Each side of the robot's forearm is closed by a cast cover over belts and leads. Spatter dust and oily drips must stay out, so a seal goes between the cover's rim and the milled side of the forearm. Both faces are flat.

Datum: the wrist axis. The rim starts 354 mm behind it, where it is 94 mm wide with 24 mm corners. It widens to 98 mm at the axis and ends in a half round of 49 mm radius. The rim is about 9 mm wide, and the space inside it must stay free. M4 screws pass through at 280, 170 and 60 mm behind the axis, 45, 46.5 and 47 mm to each side, and on the centre line 351 mm behind and 46 mm ahead. Round each one the cover has a 12 mm ear.

The joint is opened for belt service. Two per robot, 600 a year.

Both faces are flat and milled, so a plain flat gasket will seal. NBR stands the oil. I cut it by laser from 1 mm sheet, which needs no die. The screws squeeze it to about 0.8 mm, enough to fill small errors in the faces.

The band is 9.5 mm wide and follows the rim, 0.5 mm outside its nominal edge, with the inside left open for the belts and leads.

The side screws sit almost on the outer edge: a 4.5 mm hole there would leave a thread of rubber or break through the edge. A 12 mm disc round each hole, matching the cover's ears, leaves 3.75 mm of rubber. The eight holes also hold the gasket in place while the cover goes on.

The model, in FreeCAD:

```python
"""Cover gasket. It lies flat on z = 0; y runs forward along the forearm, and the wrist axis stands at x = 0, y = 700."""

import math
import FreeCAD as App
import Part
from FreeCAD import Vector

FOREARM_L = 700  # the wrist axis, in y from the origin
CLEAR = {3: 3.4, 4: 4.5, 5: 5.5, 6: 6.6, 8: 9, 10: 11, 12: 13.5, 16: 17.5}

LID = [(346, 47, 24), (FOREARM_L, 49)]
LID_RIM = 10
GASKET_T = 1
LID_HOLES = [(y * way, z) for y, z in ((45, 420), (46.5, 530), (47, 640)) for way in (1, -1)] + [(0, 349), (0, FOREARM_L + 46)]
LID_EAR_D = 12


def outline(points):
    """A face through points (x, y, radius), with its corners rounded."""
    spots = [Vector(x, y, 0) for x, y, radius in points]
    arcs = []
    for k, (x, y, radius) in enumerate(points):
        here = spots[k]
        back = (spots[k - 1] - here).normalize()
        ahead = (spots[(k + 1) % len(spots)] - here).normalize()
        half_angle = back.getAngle(ahead) / 2
        reach = radius / math.tan(half_angle)
        middle = (back + ahead).normalize() * (radius / math.sin(half_angle) - radius)
        arcs.append((here + back * reach, here + middle, here + ahead * reach))
    edges = []
    for k, (start, middle, end) in enumerate(arcs):
        edges.append(Part.Arc(start, middle, end).toShape())
        edges.append(Part.LineSegment(end, arcs[(k + 1) % len(arcs)][0]).toShape())
    return Part.Face(Part.Wire(edges))


def fork_outline(half, inset=0):
    """The outline of the cover's rim, drawn in by inset, as points (x, y, radius): it ends in a round about the wrist axis."""
    *rear, (z, r) = half
    upper = [(y - inset, s + inset * (k == 0), max(corner - inset, 2)) for k, (s, y, corner) in enumerate(rear)]
    upper.append((r - inset, z + r - inset, r - inset - 1))
    return upper + [(-y, s, corner) for y, s, corner in upper[::-1]]


gasket = outline(fork_outline(LID, -0.5)).extrude(Vector(0, 0, GASKET_T))

# each ear is turned so that its seam lies inside the rim
ear = Part.makeCylinder(LID_EAR_D / 2, GASKET_T)
ears = [ear.rotated(Vector(0, 0, 0), Vector(0, 0, 1), 180 if x > 0 else 0).translated(Vector(x, y, 0)) for x, y in LID_HOLES]
gasket = gasket.multiFuse(ears).removeSplitter()

gasket = gasket.cut(outline(fork_outline(LID, LID_RIM - 1)).extrude(Vector(0, 0, GASKET_T)))

holes = [Part.makeCylinder(CLEAR[4] / 2, GASKET_T + 1, Vector(x, y, -0.5)) for x, y in LID_HOLES]
gasket = gasket.cut(holes).removeSplitter()

result = gasket
Part.show(result)
```
